Design the pinion for a small servo motor. Distances run up the shaft from the motor's mounting face.

The shaft is 1 mm in diameter and ends at 4.5 mm; from 2.5 to 4.2 mm it has a straight knurl, 1.08 mm over the ridges. The motor's nose, 4 mm wide, takes up the first 1 mm. The pinion drives a brass wheel on an axis 4.8 mm away, standing from 3.4 to 4.2 mm: 24 teeth, module 0.3, 20 degrees, shift -0.5, tip 7.45 mm, roots 6.15 mm, teeth thinned by 0.06 mm for backlash. The ratio is 3.

The motor goes into its case with the pinion already on, through the 4.02 mm hole that then locates its nose.

Torque reaches 2.5 mN m and speed 28,000 rpm, both ways, in light grease at -20 to +60 °C. It must not slip on the shaft. Annual quantity: 100,000.

The teeth carry only 2.5 mN m / 1.13 mm = 2.2 N, so brass is strong enough. It is also soft enough for the shaft's knurl to bite into the bore, which stops the pinion from slipping. It is turned from rod, drilled and hobbed.

Eight teeth give the ratio of 3. With a shift of +0.5 the roots come to 1.95 mm, which leaves 0.47 mm of brass around the 1.0 mm bore. The tip is 3.24 mm, so the pinion passes the 4.02 mm hole with 0.39 mm to spare all round.

It is 2 mm long, to use the whole knurl. Pressed flush with the shaft's end it stands from 2.5 to 4.5 mm, and so overlaps the wheel by 0.9 mm below and 0.3 mm above. The teeth run its full length, with no hub or collar, so the hob passes straight through.

The part in CadQuery (millimetres):

```python
"""Motor pinion. Here z runs up the shaft from the pinion's lower end, which stands 2.5 mm above the motor's mounting face."""

import math
import cadquery as cq

MODULE, PRESSURE_ANGLE = 0.3, 20  # the fast meshes would take module 0.2, but 0.3 is the finest hob
BACKLASH = 0.006  # off this pinion's teeth; the wheel's are thinned by 0.06, since little of this mesh's play reaches the servo's output
MOTOR_TEETH = dict(count=8, shift=0.5, tip_d=3.24, backlash=BACKLASH)
MOTOR_SHAFT_D = 1
MOTOR_PINION_L = 2.0


def polar(r, angle):
    return r * math.cos(angle), r * math.sin(angle)


def toothed(count, shift, tip_d, backlash):
    """An involute gear's outline, with a tooth on +x."""
    pressure = math.radians(PRESSURE_ANGLE)
    base, root, tip = MODULE * count * math.cos(pressure) / 2, MODULE * (count / 2 - 1.25 + shift), tip_d / 2
    thickness = MODULE * (math.pi / 2 + 2 * shift * math.tan(pressure)) - backlash
    pitch, start = 2 * math.pi / count, max(base, root)

    def half_angle(r):
        roll = math.acos(min(base / r, 1))
        return thickness / (MODULE * count) + math.tan(pressure) - pressure - math.tan(roll) + roll

    radii = [start + (tip - start) * (k / 4) ** 1.5 for k in range(5)]
    outline = cq.Workplane("XY").moveTo(*polar(root, -half_angle(start)))
    for k in range(count):
        middle = k * pitch
        rising, falling = [[polar(r, middle + side * half_angle(r)) for r in radii] for side in (-1, 1)]
        if root < start:
            outline = outline.lineTo(*rising[0])
        outline = (
            outline.spline(rising[1:], includeCurrent=True)
            .threePointArc(polar(tip, middle), falling[-1])
            .spline(falling[-2::-1], includeCurrent=True)
        )
        if root < start:
            outline = outline.lineTo(*polar(root, middle + half_angle(start)))
        outline = outline.threePointArc(polar(root, middle + pitch / 2), polar(root, middle + pitch - half_angle(start)))
    return outline.close()


result = (
    toothed(**MOTOR_TEETH)
    .extrude(MOTOR_PINION_L)
    .faces(">Z")
    .workplane(origin=(0, 0, 0))
    .hole(MOTOR_SHAFT_D)
)
```
